In a robot's hollow swing axis, cables run down the middle and gear grease lies around them. This part keeps the two apart and turns with the upper structure. Datum: the top of that structure's floor, z upward.

- Floor: 11 mm thick, with a 106 mm bore, flared to 108 mm at its top, and a faced seat of 142 mm. Four M6 threads on a 124 mm circle at 60, 120, 250 and 310 degrees run through into the grease; their screws go in with thread sealant.
- Below the floor a gear with a 104 mm bore spins round the part at up to 740 rpm.
- A fixed lip seal for a 100 mm shaft sits at z −199 to −187. The part is lowered into it from above, unseen.
- A plastic liner, 90.08 mm outside, is pressed in from above; its 100 mm collar rests on the part.
- The floor joint must hold grease.
- Sliding speed at the seal: 0.11 m/s. 1,000 a year.

A seal lip needs a round, smooth track, so the sleeve is turned from C45 and its 100 mm outside is ground. That diameter leaves 2 mm all round to the spinning gear. The bore is 90 mm, which grips the liner by 0.08 mm and leaves a 5 mm wall.

Since the fitter cannot see the seal, the lower end starts at 94 mm and widens to 100 over 10 mm. The lip slides up this cone without being cut. The full track begins at z −198, below the lip's working edge.

At the top, a pilot of 105.9 mm centres the sleeve in the floor. Its groove, 102.8 mm across and 2.7 mm wide, takes a 2 mm O-ring squeezed by a fifth. The flare in the floor's bore lets the ring in uncut. A flange of 138 by 6 mm carries the four screws; their threads lie outside the O-ring, so thread sealant closes them. The bore opens to 94 mm at its top to start the liner.

CAD program (build123d, mm):

```python
"""Cable sleeve."""

import math
from collections import namedtuple
from build123d import *

CENTRE = [(0, 0)]
Facing = namedtuple("Facing", "name side level shape at cored", defaults=(CENTRE, 0))
Pocket = namedtuple("Pocket", "name side level depth shape at cored lead", defaults=(CENTRE, 0, 0))
Holes = namedtuple("Holes", "name side level depth d at kind through sink pitch frame", defaults=("drill", False, None, None, Location()))
Break = namedtuple("Break", "name side level shape at hollow", defaults=(CENTRE, False))  # a chamfer round a face, or round the mouth of a hollow in it
Turned = namedtuple("Turned", "outside inside", defaults=((),))


def ring(d, angles, at=(0, 0)):
    """Points on a bolt circle, at these angles or so many evenly spaced."""
    angles = [360 * k / angles for k in range(angles)] if isinstance(angles, int) else angles
    return tuple((at[0] + d / 2 * math.cos(math.radians(a)), at[1] + d / 2 * math.sin(math.radians(a))) for a in angles)


def steps(start, *lengths, lead=0.5, bore=False):
    """A turned contour (diameter, z) from steps (diameter, end), with a lead-in on each edge that stands out."""
    way, points = -1 if bore else 1, []
    sizes = [-way * math.inf, *(d for d, _ in lengths), -way * math.inf]
    for before, (d, end), after in zip(sizes, lengths, sizes[2:]):
        points += [(d - 2 * way * lead, start), (d, start + lead)] if way * (d - before) > 7 * lead else [(d, start)]
        points += [(d, end - lead), (d - 2 * way * lead, end)] if way * (d - after) > 7 * lead else [(d, end)]
        start = end
    return points


STOCK = 3
EDGE_BREAK = 0.5
CLEAR = {3: 3.4, 4: 4.5, 5: 5.5, 6: 6.6, 8: 9, 10: 11, 12: 13.5, 16: 17.5, 20: 22}
RING_DEPTH = 1.6
RING_WIDTH = 2.7
SLEEVE_SCREWS = ring(124, (60, 120, 250, 310))
SLEEVE_BORE, SLEEVE_PILOT, SLEEVE_GROOVE = 106, 105.9, -8
SLEEVE = Turned([(94, -208), (100, -198), *steps(-199, (100, -12), (SLEEVE_PILOT, SLEEVE_GROOVE), (SLEEVE_BORE - 2 * RING_DEPTH, SLEEVE_GROOVE + RING_WIDTH), (SLEEVE_PILOT, 0), (138, 6))[2:]],
                [(92, -208), (90, -205), (90, 4), (94, 6)])  # a long cone leads the lip seal onto the ground track


def way(side):
    return Vector(*(float(side[-1] == axis) for axis in "XYZ")) * (-1 if side[0] == "-" else 1)


def sign(side):
    return -1 if side[0] == "-" else 1


def spot(side, level, at=(0, 0)):
    return Vector({"X": (level, at[0], at[1]), "Y": (at[0], level, at[1]), "Z": (at[0], at[1], level)}[side[-1]])


def plane_at(side, level):
    """The sketch plane across that side's axis."""
    u, v = spot(side, 0, (1, 0)), spot(side, 0, (0, 1))
    return Plane(spot(side, level), u, u.cross(v))


def sketch(shape):
    """A circle of that diameter, or an outline of tangent lines and arcs."""
    with BuildSketch(mode=Mode.PRIVATE) as drawn:
        if isinstance(shape, (int, float)):
            Circle(shape / 2)
        else:
            runs = []
            for a, b in zip(shape, (*shape[1:], shape[0])):
                out = math.degrees(math.atan2(b[1] - a[1], b[0] - a[0]) - math.acos((a[2] - b[2]) / math.dist(a[:2], b[:2])))
                runs.append([Vector(ring(2 * c[2], [out], c)[0]) for c in (a, b)])
            with BuildLine():
                for (start, end), (following, _) in zip(runs, runs[1:] + runs[:1]):
                    Line(start, end)
                    if (following - end).length > 1e-6:
                        TangentArc(end, following, tangent=end - start)
            make_face()
    face = drawn.face()
    return face if face.normal_at().Z > 0 else -face


def slab(side, start, end, shape, at=CENTRE, edge=0, foot=0, draft=0):
    """A sketch extruded from one level to another at each place; edge rounds its far end and foot its near end."""
    with BuildPart(mode=Mode.PRIVATE) as part:
        face, along = plane_at(side, start) * sketch(shape), spot(side, end - start).normalized()
        extrude(face if face.normal_at().dot(along) > 0 else -face, abs(end - start), taper=draft)
        for radius, k in ((edge, -1), (foot, 0)):
            if radius:
                fillet(part.faces().sort_by(Axis((0, 0, 0), along))[k].edges(), radius)
    return [Pos(spot(side, 0, p)) * part.solid() for p in at]


def spun(side, contour, at=CENTRE):
    """A closed contour (diameter, level, and a corner radius if any) revolved about that side's axis at each place."""
    with BuildPart(mode=Mode.PRIVATE) as part:
        axis, radial = spot(side, 1), spot(side, 0, (0, -1))
        with BuildSketch(Plane((0, 0, 0), radial, radial.cross(axis))) as section:
            with BuildLine():
                Polyline([(p[0] / 2, p[1]) for p, q in zip(contour, [*contour[1:], contour[0]]) if p[:2] != q[:2]], close=True)
            make_face()
            for d, level, radius in (p for p in contour if len(p) > 2):
                fillet(section.vertices().sort_by_distance((d / 2, level, 0))[0], radius)
        revolve(axis=Axis((0, 0, 0), axis))
    return [Pos(spot(side, 0, p)) * part.solid() for p in at]


def cut(solids):
    add(solids, mode=Mode.SUBTRACT)


def turn(profile, side="Z"):
    """Adds the turned blank."""
    inside = list(profile.inside) or [(0, profile.outside[0][1])]
    closing = [] if inside[-1][0] else [(0, profile.outside[-1][1])]
    add(spun(side, [*profile.outside, *closing, *inside[::-1]]))


def burr(edge):
    """What a chamfer takes off that edge, at each of its places."""
    under, out = edge.level - sign(edge.side) * 2 * EDGE_BREAK, (-2 if edge.hollow else 2) * EDGE_BREAK
    if not isinstance(edge.shape, tuple):
        return spun(edge.side, [(edge.shape - out, edge.level), (edge.shape + out, edge.level), (edge.shape + out, under)], edge.at)
    square = slab(edge.side, under, edge.level, edge.shape)[0]
    with BuildPart(mode=Mode.PRIVATE) as broken:
        add(square)
        chamfer(broken.faces().sort_by(Axis((0, 0, 0), way(edge.side)))[-1].edges(), EDGE_BREAK)
    return [Pos(spot(edge.side, 0, p)) * (square - broken.solid()) for p in edge.at]


def machine(features):
    """Cuts faces, pockets, holes and chamfers, in the order given."""
    for f in features:
        down = lambda depth: f.level - sign(f.side) * depth
        if isinstance(f, Facing):
            cut(slab(f.side, f.level, down(-STOCK - 1), f.shape, f.at))
        elif isinstance(f, Holes):
            mouth = [(f.sink[0], f.level), (f.sink[0], down(f.sink[1])), (f.d, down(f.sink[1]))] if f.sink else [(f.d, f.level)]
            cut([f.frame * hole for hole in spun(f.side, [(0, f.level), *mouth, (f.d, down(f.depth)), (0, down(f.depth))], f.at)])
        elif isinstance(f, Break):
            cut(burr(f))
        elif isinstance(f, Pocket) and f.lead:
            cut(spun(f.side, [(0, f.level), (f.shape + 2 * f.lead, f.level), (f.shape, down(f.lead)), (f.shape, down(f.depth)), (0, down(f.depth))], f.at))
        else:
            cut(slab(f.side, f.level, down(f.depth), f.shape, f.at))


SLEEVE_CUTS = [Holes("screws", "+Z", 6, 6, CLEAR[6], SLEEVE_SCREWS, through=True)]

with BuildPart() as sleeve:
    turn(SLEEVE)
    machine(SLEEVE_CUTS)

result = sleeve.part
```
